A pit furnace of up to 5 t is hoisted by four lifting lugs on a steel shell only 5 mm thick and 945 mm in inside radius; this part lies inside the shell behind each lug and leads its pull to the upright stiffeners on both sides, which are 20 mm thick and centred 18° either side of the part's middle. If only two lugs carry, each pulls upward with 5,000 × 9.81 / 2 = 24.5 kN, 47 mm outside the shell's inner face. The lug's foot meets the shell from 48 to 123 mm below the deck's underside, 3° clockwise of the middle (seen from above) at two lugs and 15° anticlockwise at the other two; the lining leaves 20 mm of depth, openings leave 190 mm of height below the deck, and 160 pieces are needed a year.

The pull acts on a 47 mm lever, so the shell has to take 24.5 × 0.047 = 1.15 kN m at each lug. A 5 mm wall would bend locally under that. I back it with a curved plate 12 mm thick, which is (12/5)³ = 14 times as stiff in bending and still leaves 8 mm to the lining.

It is 160 mm high, so it reaches well past both ends of the lug's foot. Its 34.6° arc ends 1.1 mm short of each stiffener at the inner face. A gap of 0.1 mm would be too tight for a cut and rolled plate 570 mm long to go in between stiffeners that are already welded to the shell. The stiffeners' own welds to the shell would still catch the plate's back corners, so I ask the stiffeners' designer to leave them out on the plate's side over the top 170 mm, where the plate itself ties stiffener and shell together. The plate is joined to each stiffener by a fillet weld, which still bridges the 1.1 mm gap. It is also welded to the shell round its edge.

Edge welds alone would leave the plate loose just where the lug pulls. Two upright slots, 100 × 24 mm, let it be welded to the shell directly behind the foot. Every plate has both slots, at 3° and at 15°, so one piece suits all four lugs.

S235 welds readily to the shell. The plate is cut flat, with its slots, and then rolled.

CAD program (CadQuery, mm):

```python
"""Lug doubler. It leads a lifting lug's moment to the stiffeners on both sides.

z = 0 is the plate's lower edge, 163 mm below the deck's underside. The z axis is the furnace's, and +x runs through the plate's middle.
"""

from math import degrees
import cadquery as cq

SHELL_R = 950
SHELL_T = 5
INSIDE_R = SHELL_R - SHELL_T
STIFFENER_T = 20
LUG_ANGLES = (45, 135, 225, 315)
DOUBLER_T = 12
DOUBLER_H = 160
DOUBLER_SLOT = (100, 24)
DOUBLER_GAP = 1.1  # to each stiffener, for the rolled plate to go in between them
BOX_ANGLE = 192
SECTORS = 10
SECTOR = 360 / SECTORS
SECTOR_ANGLES = [BOX_ANGLE + k * SECTOR for k in range(SECTORS)]

LUG_SECTORS = [round((angle - BOX_ANGLE) / SECTOR) % SECTORS for angle in LUG_ANGLES]
DOUBLER_ARC = SECTOR - degrees((STIFFENER_T + 2 * DOUBLER_GAP) / (INSIDE_R - DOUBLER_T))
DOUBLER_SLOT_ANGLES = sorted({angle - SECTOR_ANGLES[k] % 360 for angle, k in zip(LUG_ANGLES, LUG_SECTORS)})
t = DOUBLER_T
tall = DOUBLER_H
arc = DOUBLER_ARC

part = (
    cq.Workplane("XZ")
    .moveTo(INSIDE_R - t, 0)
    .rect(t, tall, centered=False)
    .revolve(arc, (0, 0, 0), (0, 1, 0))
    .rotate((0, 0, 0), (0, 0, 1), -arc / 2)
)

slot = (
    cq.Workplane("YZ", origin=(INSIDE_R, 0, tall / 2))
    .slot2D(*DOUBLER_SLOT, angle=90)
    .extrude(2 * t, both=True)
)
for angle in DOUBLER_SLOT_ANGLES:
    part = part.cut(slot.rotate((0, 0, 0), (0, 0, 1), angle))

result = part
```
